Inside a vacuum chamber, this collar keeps a live 8 mm rod and its clamping springs apart from the earthed back plate, at 768 V and 40 kHz. Taking the plate's inner face as datum, the plate's 16 mm hole holds a PTFE bush, whose 15.8 mm spigot surrounds the rod and stands 4 mm out, and a live steel washer, 24 mm across with an 8.4 mm bore, presses towards the plate with 400 N from a seat 9 mm out. Springs behind the washer make up for settling, oxygen plasma surrounds the part, and 200 a year are required.

The collar must pass 400 N to the plate while it blocks the electrical path. It is turned from PTFE rod in two chuckings. PTFE creeps, so the pressure has to stay low: under the washer it averages 400 / 397 = 1.0 MPa, and on the plate 400 / 459 = 0.9 MPa. The washer's inner part lies over the socket, with nothing beneath the PTFE there, so creep shifts the load to the ring between 16 and 24 mm: up to 400 / 251 = 1.6 MPa, which is still low for PTFE. The springs take up what settling remains.

A socket of 16 mm slips over the bush's spigot. It is 5 mm deep for a 4 mm spigot, so the collar seats on the plate and not on the bush. The overlap also removes any straight gap between rod and plate: a discharge would have to cross the spigot's end and then turn along its side, about 8 mm in all.

The outside diameter is 30 mm. From the washer's edge, the surface path runs 3 mm outward and 9 mm down to the plate, about 12 mm. The bore is 8.2 mm, which lets the collar slide along the rod as the PTFE settles.

The model, in CadQuery:

```python
"""Feedthrough collar."""

import cadquery as cq

BACK_T = 10
FEED_HOLE = 16
ROD_BORE = 8.2
BUSH_SPIGOT_L = 14
COLLAR_D = 30
COLLAR_H = 9
COLLAR_SOCKET = BUSH_SPIGOT_L - BACK_T + 1
EDGE = 0.5

result = (
    cq.Workplane("XY")
    .circle(COLLAR_D / 2)
    .extrude(COLLAR_H)
    .edges("%CIRCLE")
    .chamfer(EDGE)
    .faces("<Z")
    .workplane(origin=(0, 0, 0))
    .hole(FEED_HOLE, COLLAR_SOCKET)
    .faces(">Z")
    .workplane(origin=(0, 0, COLLAR_H))
    .hole(ROD_BORE)
)
```
